The tray of our little scissor lift needs its floor. It carries 100 g in the middle, and everything else in the tray plugs into it, by a child's hands and without glue or screws.

From the centre, x across and y along, with all neighbours in 2.5 sheet:
- Below, two guide rails on edge at x ±31.5. Each has tabs 15 long at y ±30.5. They carry the tray and must stand square.
- Above, two side walls at x ±31.5, each with one tab 15 long at y 0.
- Above, two end walls at y ±44.75, each with tabs 10 long at x ±14.

All tabs are 2.5 deep, and none may stand proud on the other face. The lift may be 85 wide at most. Annual need is 20,000.

Tabs 2.5 deep that may not stand proud call for a 2.5 sheet. Plywood is stiff enough: 1 N in the middle of the 63 between the rails gives about 16 N·mm, well under 1 MPa. I cut it by laser, with all ten mortises and the outline in one setting.

The outline is 97 x 72 with R4 corners, which leaves 2.4 of wood beyond the end walls' mortises and 3.15 beside the rails'.

Every mortise is 0.25 shorter than its tab, so the tab's ends crush and hold, and 2.7 wide, so a thick sheet won't split those edges. The rails need more than that, because they carry the tray. Two pairs of rounded nodes narrow their mortises to 2.2 and pinch the rails upright.

Rails and side walls share one line, but their mortises stay 15.75 apart.

The part in OpenSCAD (millimetres):

```openscad
// Deck.

$fn = 96;

PLY = 2.5;
TAB_GRIP = 0.25;  // the cut edges crush by this much; 0.05 is left with tab and mortise each 0.1 off
MORTISE_W = PLY + 0.2;  // takes a thick sheet without splitting its web
// crush nodes in the rails' mortises
NODE_L = 3;
NODE_H = 0.25;
NODE_PITCH = 8;
BASE_W = 72;
CORNER_R = 4;
RAIL_X = 31.5;
RAIL_TAB = 15;
RAIL_TAB_PITCH = 61;
DECK_L = 97;
WALL_L = 92;
SPRING_TAB = 15;
END_TAB = 10;
END_TAB_PITCH = 28;
END_WALL_Y = (WALL_L - PLY) / 2;

function arc_radius(chord, height) = (chord^2 / 4 + height^2) / (2 * height);

// Lies along y. Its ends grip the tab's ends, and two pairs of nodes pinch its faces and keep the rail upright.
module rail_mortise() {
    node_r = arc_radius(NODE_L, NODE_H);
    difference() {
        square([MORTISE_W, RAIL_TAB - TAB_GRIP], center = true);
        for (x = [-1, 1], y = [-1, 1])
            translate([x * (MORTISE_W / 2 + node_r - NODE_H), y * NODE_PITCH / 2])
                circle(node_r);
    }
}

module deck() {
    linear_extrude(PLY, center = true)
        difference() {
            offset(r = CORNER_R)
                square([BASE_W - 2 * CORNER_R, DECK_L - 2 * CORNER_R], center = true);
            for (x = [-1, 1], y = [-1, 1])
                translate([x * RAIL_X, y * RAIL_TAB_PITCH / 2])
                    rail_mortise();
            for (x = [-1, 1])
                translate([x * RAIL_X, 0])
                    square([MORTISE_W, SPRING_TAB - TAB_GRIP], center = true);
            for (x = [-1, 1], y = [-1, 1])
                translate([x * END_TAB_PITCH / 2, y * END_WALL_Y])
                    square([END_TAB - TAB_GRIP, MORTISE_W], center = true);
        }
}

deck();
```
